This part carries a robot joint's whole torque from gear to link and must make it measurable, so that the arm feels a person.

Datum: gear output face, z = 0; link toward +z.

- Gear output: recess Ø40 × 2.5 mm; eight M10 threads on Ø64 from 22.5°; a Ø4 pin hole on Ø64 at 45°; two Ø3 grease holes on Ø64 at −45° and 135°, to be reached through this part and closed with M4 plugs.
- The gear's fixed ring, Ø125.5, ends at z = −1 and mustn't be touched; nor must the heads of the gear's twelve M6 screws, Ø10 on Ø136, which reach z = 0.
- Link: Ø134 seat with its face at z = 18; eight M8 screws on Ø120 from 22.5°; a Ø4 dowel hole on Ø120 at 11.25°.
- A Ø28 cable tube is held on the axis.
- A circuit board on two M3 screws, 37 mm apart.
- Torque: 333 N·m rated, 845 peak. Tilt: 590 N·m.
- Two independent readings, each from four 3 × 3 mm strain gauges, of at least 0.3 mV/V at rated torque.
- 2,000 a year, two in each robot.

The part must yield to torque and resist tilt. I make it a wheel: hub on the gear, ring on the link, and eight beams between, 5 mm wide and about 15.6 mm deep. Tilt bends them the deep way, where their second moment of area is about ten times larger.

At peak each beam takes 845 / (8 × 0.045 m) = 2,350 N. Over half its 9 mm that is 10.6 N·m, or 163 MPa on 65 mm³. Tempered 42CrMo4 bears that. A gauge centred 1.5 mm from the hub end sees about 43 MPa at rated torque, or 0.4 mV/V. Each reading uses both flanks of two opposite beams, so eight beams leave room for both.

The blank is turned; windows between the beams are milled round the hub screws. A shallow cone underneath keeps the ring 2 mm from the gear's fixed ring, and 1 mm from the gear's screw heads, without a step across the beams. A 2 mm spigot centres the hub. The tube is pressed in against a rounded lip. Nickel plating prevents rust.

The model, in build123d:

```python
"""Torque sensor 40."""

import math
from collections import namedtuple
from dataclasses import dataclass, replace
from build123d import *

Bolts = namedtuple("Bolts", "circle count m first")  # screw circle, number, thread, angle of the first
Holes = namedtuple("Holes", "kind spots top d depth fine", defaults=[0])  # drill, tap, ream, flat (counterbore) or sink; fine: a fine pitch
PITCH = {3: 0.5, 4: 0.7, 5: 0.8, 6: 1, 8: 1.25, 10: 1.5, 12: 1.75, 16: 2}
CLEAR = {3: 3.4, 4: 4.5, 5: 5.5, 6: 6.6, 8: 9, 10: 11, 12: 14}
SCREW_HEAD = {3: (5.5, 2.5), 4: (7, 3), 5: (8.5, 4), 6: (10, 5), 8: (13, 6), 10: (16, 8), 12: (18, 10)}  # ISO 4762: head, key
DOWEL_D = 4
DOWEL_IN = 5
DIAMOND_SHANK = {4: 3, 8: 6}  # of a diamond pin, by its head
LEAD_IN = 0.5
PILOT_PLAY = 0.04
WIDE_PLAY = 0.16
TUBE_GRIP = 0.04


@dataclass(frozen=True)
class Drive:
    size: int
    ratio: int
    watts: int
    torque: tuple  # of the motor, rated and peak, N m
    amps: float
    holding: float  # of the brake, N m
    flange_d: float
    flange_t: float
    nose_d: float
    gear_l: float
    race_w: float
    output_d: float  # the pitch circle of the crossed rollers
    collar: float  # how far the unit keeps the diameter of its flange
    pilot_d: float
    mount: Bolts
    adapter_d: float
    adapter_t: float
    stator_d: float
    stator_l: float
    rotor_d: float
    shaft_d: float
    shaft_bore: float
    flat: float
    tube_d: float
    brake_d: float
    brake_l: float
    yoke_circle: float
    sensor_d: float
    spigot_d: float
    hub_t: float
    ring_t: float
    land_r: float  # of the hub's face on the gear; it ends inside the beams' roots
    window_r: float
    boss: tuple  # the inner side of a window: how far out its centre lies, and its radius
    root_r: float
    beam_w: float
    hub: Bolts
    hub_grip: float
    link: Bolts
    screw_l: float
    link_t: float
    link_bore: float
    skirt_d: float
    bulkhead_t: float
    grams: tuple  # gear unit, motor, brake, encoder, one bearing
    waves: int = 4  # of the washer that preloads the bearings
    wide: bool = False  # the crossed rollers fill the flange's diameter, and the unit is screwed on from behind

    unit = property(lambda d: f"{d.size} wide" if d.wide else d.size)
    pitch_d = property(lambda d: d.size * 2.54)
    can_d = property(lambda d: d.stator_d + 2 * CAN_WALL)
    bearing_d = property(lambda d: d.shaft_d + 12)
    seal_d = property(lambda d: d.shaft_d + 7)
    tube_seal_d = property(lambda d: d.stub_d + 6)
    retainer_d = property(lambda d: d.bearing_d + 18)
    encoder_d = property(lambda d: d.shaft_d + 14)
    abutment_d = property(lambda d: d.bearing_d - 3.6)
    stub_d = property(lambda d: d.shaft_d - 1)
    oring_d = property(lambda d: d.pilot_d + 5)
    stator_end = property(lambda d: STATOR_Z - d.stator_l)
    can_end = property(lambda d: d.stator_end - 3)
    spring_floor = property(lambda d: d.can_end + SPIGOT_H - BEARING_W)
    rear_bearing = property(lambda d: d.spring_floor + SPRING_H)
    shield_end = property(lambda d: d.spring_floor - 1.5)
    brake_end = property(lambda d: d.shield_end - d.brake_l)
    encoder_end = property(lambda d: d.brake_end - ENCODER_L)
    shaft_end = property(lambda d: d.encoder_end - 0.5)
    yoke_face = property(lambda d: d.encoder_end - YOKE_GAP)
    yoke_end = property(lambda d: d.yoke_face - YOKE_T)
    tube_l = property(lambda d: d.gear_l + d.hub_t - TUBE_LIP - d.yoke_end - BUSH_LIP - 0.3)
    recess_d = property(lambda d: 2 * d.window_r + 1)
    flank = property(lambda d: touching(d, d.root_r)[0][0])  # where the straight flank of a beam begins
    dowel = property(lambda d: polar(d.mount.circle / 2, 180 + d.mount.first - 180 / d.mount.count))
    shield = property(lambda d: Bolts(d.stator_d + CAN_WALL, 4, 3, 45))
    brake = property(lambda d: Bolts(d.brake_d - 8, 3, 3, 0))
    retainer = property(lambda d: Bolts(d.bearing_d + 9, 3, 3, 0))
    ears = property(lambda d: Bolts(d.encoder_d + 7, 2, 3, 25))
    yoke = property(lambda d: Bolts(d.yoke_circle, 2, 3, 90))


SPIGOT_H = 2
BEARING_W = 7
STATOR_Z = -15.5
CAN_WALL = 6
ENCODER_L = 6
TUBE_WALL = 1
TUBE_LIP = 2.5
BEAMS = 8
SPRING_H = 1.5
YOKE_GAP = 1.5
YOKE_T = 4.5
BUSH_LIP = 1.5
LINK_DOWEL = 11.25
LARGE = Drive(size=40, ratio=160, watts=750, torque=(2.6, 6.6), amps=4.6, holding=4,
              flange_d=148, flange_t=16, nose_d=125.5, gear_l=64, race_w=20, output_d=114, collar=58, pilot_d=112, mount=Bolts(136, 12, 6, 15),
              adapter_d=160, adapter_t=9.5, stator_d=104, stator_l=27, rotor_d=66, shaft_d=35, shaft_bore=30, flat=1, tube_d=28,
              brake_d=84, brake_l=13, yoke_circle=57,
              sensor_d=134, spigot_d=40, hub_t=16, ring_t=18, land_r=36.5, window_r=53, boss=(32, 10), root_r=3, beam_w=5,
              hub=Bolts(64, 8, 10, 22.5), hub_grip=10, link=Bolts(120, 8, 8, 22.5), screw_l=25, link_t=12, link_bore=96, skirt_d=151,
              bulkhead_t=13, grams=(4400, 1150, 420, 45, 30))
SMALL = Drive(size=20, ratio=120, watts=100, torque=(0.38, 1.1), amps=1.0, holding=0.5,
              flange_d=90, flange_t=10, nose_d=71.5, gear_l=40, race_w=14, output_d=62, collar=36, pilot_d=58, mount=Bolts(80, 8, 4, 0),
              adapter_d=90, adapter_t=7, stator_d=54, stator_l=18, rotor_d=32, shaft_d=20, shaft_bore=16, flat=0.6, tube_d=15,
              brake_d=54, brake_l=11, yoke_circle=46,
              sensor_d=90, spigot_d=22, hub_t=8.5, ring_t=11, land_r=21, window_r=33.5, boss=(0, 22.5), root_r=2, beam_w=4,
              hub=Bolts(32, 6, 6, 30), hub_grip=6, link=Bolts(80, 8, 4, 22.5), screw_l=16, link_t=7, link_bore=68, skirt_d=98,
              bulkhead_t=10, grams=(920, 190, 140, 25, 18), waves=3)
WIDE = replace(SMALL, output_d=74, wide=True)  # for the R axis, whose bearing carries forearm, wrist and payload
BOARD_CIRCLE = 37
RELIEF = 1


def polar(r, angle):
    return r * math.cos(math.radians(angle)), r * math.sin(math.radians(angle))


def ring(bolts, turn=0):
    return tuple(polar(bolts.circle / 2, bolts.first + turn + 360 * k / bolts.count) for k in range(bolts.count))


def pair(pitch):
    return (pitch / 2, 0), (-pitch / 2, 0)


def eased(*points):
    """A closed outline. A third number breaks that corner: a chamfer, or a round if negative.
    In what is returned, a third number is the radius of the arc that arrives there (positive: clockwise)."""
    out = []
    for before, here, after in zip(points[-1:] + points[:-1], points, points[1:] + points[:1]):
        if len(here) == 2:
            out.append(here)
            continue
        corner = Vector(here[:2])
        back, on = (Vector(before[:2]) - corner).normalized(), (Vector(after[:2]) - corner).normalized()
        leg = here[2] if here[2] > 0 else -here[2] / math.tan(math.radians(back.get_angle(on)) / 2)
        arc = () if here[2] > 0 else (math.copysign(here[2], back.cross(on).Z),)
        out += [tuple(corner + back * leg)[:2], tuple(corner + on * leg)[:2] + arc]
    return out


def sketch(outline, plane=Plane.XZ):
    with BuildSketch(plane, mode=Mode.PRIVATE) as drawn:
        with BuildLine():
            for a, b in zip(outline, [*outline[1:], outline[0]]):
                RadiusArc(a[:2], b[:2], b[2]) if len(b) == 3 else Line(a[:2], b)
        make_face()
    return drawn.sketch


def turned(outline):
    with BuildPart(mode=Mode.PRIVATE) as part:
        revolve(sketch(outline), Axis.Z)
    return part.part


def pilot_drill(holes):
    """The drill that goes ahead of a tap or reamer, and the depth of its full diameter."""
    if holes.kind == "tap":
        pitch = holes.fine or PITCH[holes.d]
        return round(holes.d - pitch + 0.01, 1), holes.depth + 2 * pitch
    return (round(holes.d - 0.2, 1), holes.depth + 1) if holes.kind == "ream" else (holes.d, holes.depth)


def tapped_through(spots, top, m, thickness, fine=0):
    return Holes("tap", spots, top, m, thickness + 2 * (fine or PITCH[m]) + 0.5, fine)


def hole_shapes(sets, at):
    for h in sets:
        d, depth = pilot_drill(h)
        if h.kind == "sink":
            side = [(h.d / 2, 0), (0, -h.d / 2)]
        else:
            side = [(h.d / 2, 0), (h.d / 2, -h.depth), (d / 2, -h.depth), (d / 2, -depth)]
            side.append((0, -depth - (h.kind != "flat") * d / 2 * math.tan(math.radians(20))))
        tool = turned([(0, 0), *dict.fromkeys(side)])
        yield from (at * Pos(x, y, h.top) * tool for x, y in h.spots)


def drill(sets, at=Location()):
    """Cuts sets of holes into the piece that is being built."""
    add(list(hole_shapes(sets, at)), mode=Mode.SUBTRACT)


def torque_sensor_section(d):
    """The beams' underside is one shallow cone from the hub's face to the ring, with no step across it."""
    way, tube, spigot, rim = d.tube_d / 2 - TUBE_WALL, (d.tube_d - TUBE_GRIP) / 2, (d.spigot_d - PILOT_PLAY) / 2, (d.sensor_d - WIDE_PLAY) / 2
    return eased((d.recess_d / 2, d.ring_t, LEAD_IN), (rim, d.ring_t, LEAD_IN), (rim, RELIEF, LEAD_IN), (d.window_r + d.root_r, RELIEF), (d.land_r, 0), (spigot, 0), (spigot, -SPIGOT_H, LEAD_IN),
                 (tube, -SPIGOT_H, LEAD_IN), (tube, d.hub_t - TUBE_LIP), (way, d.hub_t - TUBE_LIP), (way, d.hub_t, -2), (d.recess_d / 2, d.hub_t))


def hub_dowel(d):
    return polar(d.hub.circle / 2, 2 * d.hub.first),


def grease_ports(d):
    return tuple(polar(d.hub.circle / 2, a - 2 * d.hub.first) for a in (0, 180))


def torque_sensor_holes(d):
    """In the hub, and in the ring."""
    turned_round = (Holes("drill", ring(d.mount), d.ring_t, CLEAR[d.link.m], d.ring_t),) if d.size == WIDE.size else ()  # for the forearm's screws
    return ((Holes("drill", ring(d.hub), d.hub_t, CLEAR[d.hub.m], d.hub_t + 0.5), Holes("flat", ring(d.hub), d.hub_t, SCREW_HEAD[d.hub.m][0] + 0.5, d.hub_t - d.hub_grip),
             Holes("ream", hub_dowel(d), d.hub_t, DIAMOND_SHANK[DOWEL_D], d.hub_t + 0.5),
             tapped_through(grease_ports(d), d.hub_t, 4, d.hub_t), Holes("tap", pair(BOARD_CIRCLE), d.hub_t, 3, 6)),
            (tapped_through(ring(d.link), d.ring_t, d.link.m, d.ring_t - 1), Holes("ream", (polar(d.link.circle / 2, LINK_DOWEL),), d.ring_t, DOWEL_D, DOWEL_IN + 1),
             *turned_round))


def touching(d, r):
    """The centres of two circles of radius r on the flank of the first beam: at the hub's boss, and at the ring."""
    (x, y), side = polar(d.boss[0], 180 / BEAMS), d.beam_w / 2 + r
    return (x + math.sqrt((d.boss[1] + r) ** 2 - (y - side) ** 2), side), (math.sqrt((d.window_r - r) ** 2 - side ** 2), side)


def sensor_window(d, corner, inset=0):
    """The opening between two beams, of which the first lies on +x. It goes round a hub screw."""
    (inner, outer), boss, r = map(Vector, touching(d, corner)), Vector(polar(d.boss[0], 180 / BEAMS)), corner - inset
    near = [inner + (boss - inner).normalized() * r, inner - Vector(0, r), outer - Vector(0, r), outer + outer.normalized() * r]
    far = [Vector(p.X, -p.Y).rotate(Axis.Z, 360 / BEAMS) for p in reversed(near)]
    arcs = ((d.boss[1] + inset,), (-r,), (), (-r,), (inset - d.window_r,), (-r,), (), (-r,))
    return [(p.X, p.Y, *arc) for p, arc in zip(near + far, arcs)]


d = LARGE

with BuildPart() as part:
    revolve(sketch(torque_sensor_section(d)), Axis.Z)
    for k in range(BEAMS):
        extrude(Rot(0, 0, 360 * k / BEAMS) * sketch(sensor_window(d, d.root_r), Plane.XY), d.ring_t, dir=(0, 0, 1), mode=Mode.SUBTRACT)
    for holes in torque_sensor_holes(d):
        drill(holes)

result = part.part
```
